We need an arm that carries the float of a pool cleaner and lets it swing.

Measure from the pivot axis and the middle plane. The bracket at the pivot has a 5.6 mm bore on each side, opening 28.4 mm from the middle and over 20 mm deep. The float's axis is 231 mm away. The float is 92.4 mm in diameter and 54 mm wide, and each end has a 5.6 mm dimple whose floor is 20.4 mm from the middle.

Out of the water the arm lies over a tube, 38 mm in diameter, at 23.7° to it. The tube's top is 46.5 mm from a parallel line through the pivot. In water the arm swings out against two pegs, which reach from 27 to 40 mm to each side of the middle.

The float pulls with 2.3 N and must turn freely. Both ends go together by hand without loose parts. Sun, chlorine; 30,000 a year.

With no loose parts allowed, the arm is its own spring: a fork whose turned-in pins snap into bracket and float. PP-GF30 is stiff enough to hold the pins in, and chlorinated water suits it. Sun makes ordinary PP brittle, so it must be a light-stabilised grade. A two-plate mould parts through the middle of the rods.

The rods are 6.5 mm thick and 65 mm apart, so they pass the float with 2 mm to spare and meet the pegs. Grooves from below keep the walls even.

A bridge of two bars, 137 and 163 mm from the pivot, ties the rods. At rest the nearer bar clears the tube by 137 × sin 23.7° − 3 − 46.5 = 5.6 mm; nearer than 123 mm it would strike it.

With one pin in first, each rod spreads 7.2 mm at the bracket: 3 × 7.2 × 3.25/134² = 0.4 % strain. At the float it spreads 3.3 mm over 65 mm, which gives 0.8 %. The 5 mm pins have 0.3 mm all round.

The part in build123d (millimetres):

```python
"""Float arm. A fork of two rods and a bridge. The rods spring apart, and their turned-in pins drop into bracket and float."""

import math
from build123d import *

DRAFT = 0.6
LEAD = 0.6  # lead-in chamfers
ARM_L, ARM_HALF, ROD_D, ROD_BEND = 231, 32.5, 6.5, 4
BRIDGE_Y, BRIDGE_D, BRIDGE_WEB = (137, 163), 6, 2
PIN_D = 5
FLUTE_W = 2
PIVOT_PIN_TO, FLOAT_PIN_TO = 14, 20.5  # the pins' tips from the middle


def tan(degrees):
    return math.tan(math.radians(degrees))


def turned(points):
    """A solid of revolution about Z, from (radius, height) corners."""
    with BuildPart() as solid:
        with BuildSketch(Plane.XZ):
            Polygon(*points, align=None)
        revolve(axis=Axis.Z)
    return solid.part


def rod_path():
    """The middle line of one rod, from shoulder to shoulder."""
    with BuildLine() as path:
        RadiusArc((ARM_HALF - ROD_BEND, 0), (ARM_HALF, ROD_BEND), -ROD_BEND)
        Line((ARM_HALF, ROD_BEND), (ARM_HALF, ARM_L - ROD_BEND))
        RadiusArc((ARM_HALF, ARM_L - ROD_BEND), (ARM_HALF - ROD_BEND, ARM_L), -ROD_BEND)
    return path.wire()


def arm_grooves():
    """The rods are cored from below."""
    with BuildPart() as grooves:
        with BuildSketch(Plane.XY.offset(-ROD_D / 2)):
            SlotArc(rod_path().trim(0.008, 0.992), FLUTE_W)
        extrude(amount=ROD_D - 2.5, taper=3)
        mirror(about=Plane.YZ)
        with BuildSketch(Plane.XY.offset(-BRIDGE_D / 2)):
            with Locations(*[(0, y) for y in BRIDGE_Y]):
                SlotOverall(2 * ARM_HALF - ROD_D, FLUTE_W)
        extrude(amount=BRIDGE_D - 2.1, taper=3)
    return grooves.part


shoulder = ARM_HALF - ROD_BEND
with BuildPart() as leg:
    with BuildSketch(Plane.YZ.offset(shoulder)):
        Circle(ROD_D / 2)
    sweep(path=rod_path())
    for y, tip in ((0, PIVOT_PIN_TO), (ARM_L, FLOAT_PIN_TO)):
        end = PIN_D / 2 - (shoulder - tip) * tan(DRAFT)
        with Locations(Location((0, y), (0, 90, 0))):
            add(turned([(0, tip), (end - LEAD, tip), (end, tip + LEAD), (PIN_D / 2, shoulder), (0, shoulder)]))
with BuildPart() as arm:
    add(leg.part)
    mirror(about=Plane.YZ)
    with Locations(*[(0, y) for y in BRIDGE_Y]):
        Cylinder(BRIDGE_D / 2, 2 * ARM_HALF, rotation=(0, 90, 0))
    with Locations((0, sum(BRIDGE_Y) / 2)):
        Box(2 * ARM_HALF, BRIDGE_Y[1] - BRIDGE_Y[0], BRIDGE_WEB)
    add(arm_grooves(), mode=Mode.SUBTRACT)

result = arm.part
```
